A gear motor must be held upright between two shelves of a toy vehicle. From the output shaft's axis, the shelves' faces are 11.7 mm above and below, each with slots of 10 x 2.46 mm at -2 and 20.6 mm forward. The gearbox is 18.8 mm thick; its face has a 5.4 mm shaft, a 4 mm locating pip 11.25 mm forward, and two 3 mm through holes 20.6 mm forward and 17.5 mm apart in height. Beside that face 3 mm are free before the wheel's hub begins. The motor reacts with up to 39 N mm, and a hand on the roof pushes the shaft up with 38 N. One per toy, 20,000 a year, assembled by a child.

A flat plate against the gearbox face fits the 3 mm gap, so I use 2.5 mm plywood, laser cut to 39 x 23.4 mm. It fills the height between the shelves and stands on two tabs at each edge, 10.1 mm wide for a light grip.

The 38 N goes up through the shoulders beside the tabs: about 47 mm² of edge, or 0.8 MPa on average. The shaft lies 9.7 mm behind the middle of that edge, whose second moment is about 5480 mm⁴, so the lever adds 38 x 9.7 x 19.7 / 5480 = 1.3 MPa at the rear end. The 2.1 MPa there is still below the 2.5 MPa or so at which even soft basswood begins to dent across its grain. The tabs only locate.

Two 2.7 mm holes take M2.5 bolts right through the gearbox. With 2.5 mm of plate, 18.8 mm of gearbox and a 2.75 mm lock nut, a 25 mm bolt is long enough. Only 1.6 mm of wood remains between each hole and the plate's edge, but a tab stands over it.

The pip sits in a 4.4 mm hole and fixes the motor's angle together with the bolts. The shaft passes a 7 mm hole with 0.8 mm all round, so the wood never rubs on it.

The model, in CadQuery:

```python
"""Motor cheek."""

import cadquery as cq

PLY = 2.5  # the batch's measured thickness, which every slot follows
GRIP = 0.1  # a tab is this much wider than its slot or notch; the kerf is set for it on a test comb
LEAD_IN = 0.3
BAY = 23.4  # between floor and deck: clears the gear motor, and its nuts across their corners
CHEEK_X, CHEEK_TAB_X, CHEEK_TAB = (-10, 29), (-2, 20.6), 10
BOLT_CLEAR = 2.7
OUTPUT_D = 5.4
MOUNT_X = CHEEK_TAB_X[1]
MOUNT_PITCH = 17.5
PIP_D = 4
MODULE = 0.5
PINION_TEETH = 9
WHEEL_TEETH = 36
PIN_X = MODULE * (PINION_TEETH + WHEEL_TEETH) / 2

# Strips across the cheek, whose ends are the tabs, with lead-in corners
tabs = (
    cq.Workplane("XY")
    .pushPoints([(x, 0) for x in CHEEK_TAB_X])
    .rect(CHEEK_TAB + GRIP, BAY + 2 * PLY)
    .extrude(PLY)
    .edges("|Z")
    .chamfer(LEAD_IN)
)

# Holes for the TT gear motor: output shaft, locating pip, and two mounting holes 17.5 apart
cheek = (
    cq.Workplane("XY", origin=(CHEEK_X[0], 0, 0))
    .box(CHEEK_X[1] - CHEEK_X[0], BAY, PLY, centered=(False, True, False))
    .union(tabs)
    .faces(">Z")
    .workplane(origin=(0, 0, 0))
    .pushPoints([(0, 0)])
    .hole(OUTPUT_D + 2 * 0.8)
    .pushPoints([(PIN_X, 0)])
    .hole(PIP_D + 2 * 0.2)
    .pushPoints([(MOUNT_X, -MOUNT_PITCH / 2), (MOUNT_X, MOUNT_PITCH / 2)])
    .hole(BOLT_CLEAR)
)

result = cheek
```
